Job: push weld studs from a side-fed track into a gripping tip, then back them up while they are welded.

The pin is carried by a small air piston with an M4 thread, 10 mm deep, in its front face. From that face:
- with the piston forward, the stud's rear end is at 112.5;
- a 5 mm O-ring and a bronze guide with a 5 mm bore surround the pin, and the guide's front end is then at 34.5;
- beyond it, the pin is on its own in a way at least 6 mm wide.

The piston pushes with 150 N and pulls back with 140 N, over 80 mm at 0.6 m/s, 30 times a minute, and stops metal on metal at both ends. The end meets steel studs every time. 400 pins a year; fitters will replace worn ones.

One end hammers on steel studs, the shank runs through a seal and a bush, and the other end is a small thread that must not crack. O1 drill rod suits all three: both ends are turned, the shank is hardened and ground, and the thread stays soft.

The shank is 4.96 mm, a running fit in the guide, and 112.5 long, which puts its square end right behind the stud. Beyond the guide 78 mm stand free. Even as a free column it would buckle only at π² × 205,000 × 29.7/(4 × 78²) = 2,470 N, against 150.

The shank's shoulder seats on the piston's face, so the push doesn't go through the thread. The return stroke does: 140 N on the 3 mm relief is 20 MPa. The stop at the front pulls harder, by the pin's own mass. If the piston stops dead from 0.6 m/s, the shank sees 7,850 × 5,110 × 0.6 = 24 MPa, or 465 N, and the relief 66 MPa. Even three times that at the relief's sharp corners, 200 MPa, is well below the 350 MPa or so at which soft O1 yields. The pull comes back with every stroke, a million times in under 600 hours, so fatigue counts too: from 0 to 200 MPa is ±100 about a mean of 100, where turned soft O1 lasts at about 250 × (1 − 100/650) = ±210. Thread and relief together are 8.5 long, short of the hole's bottom, so the shoulder always seats.

The model, in CadQuery:

```python
"""Loading pin, along y with its tip toward +y.

The origin is the thread's rear end, 8.5 behind the piston's face. Sizes named _Y are stations of the whole machine, where that face is at 267.5.
"""

import cadquery as cq

RELIEF_W = 2
LEAD = 0.5  # lead-in chamfer
BREAK = 0.3  # broken edge
PLAY = 0.04  # running, slip and bonded fits, taken off the shaft
TUBE_Y = (170, 266.5)
PIN_D, PIN_M, PIN_Y = 5, 4, 259
FLANGE_Y = TUBE_Y[1] + 1
STUD_L = 16
STUD_TIP_Y = 396


# Radii, and lengths from the thread's rear end
r, thread_r = (PIN_D - PLAY) / 2, PIN_M / 2
relief_r = (PIN_M - 1) / 2
shoulder, tip = FLANGE_Y - PIN_Y, STUD_TIP_Y - STUD_L - PIN_Y

pin = (
    cq.Workplane("XY")
    .polyline([
        (0, 0),
        (thread_r - LEAD, 0),
        (thread_r, LEAD),
        (thread_r, shoulder - RELIEF_W),
        (relief_r, shoulder - RELIEF_W),
        (relief_r, shoulder),
        (r, shoulder),
        (r, tip - BREAK),
        (r - BREAK, tip),
        (0, tip),
    ])
    .close()
    .revolve(360, (0, 0, 0), (0, 1, 0))
)

result = pin
```
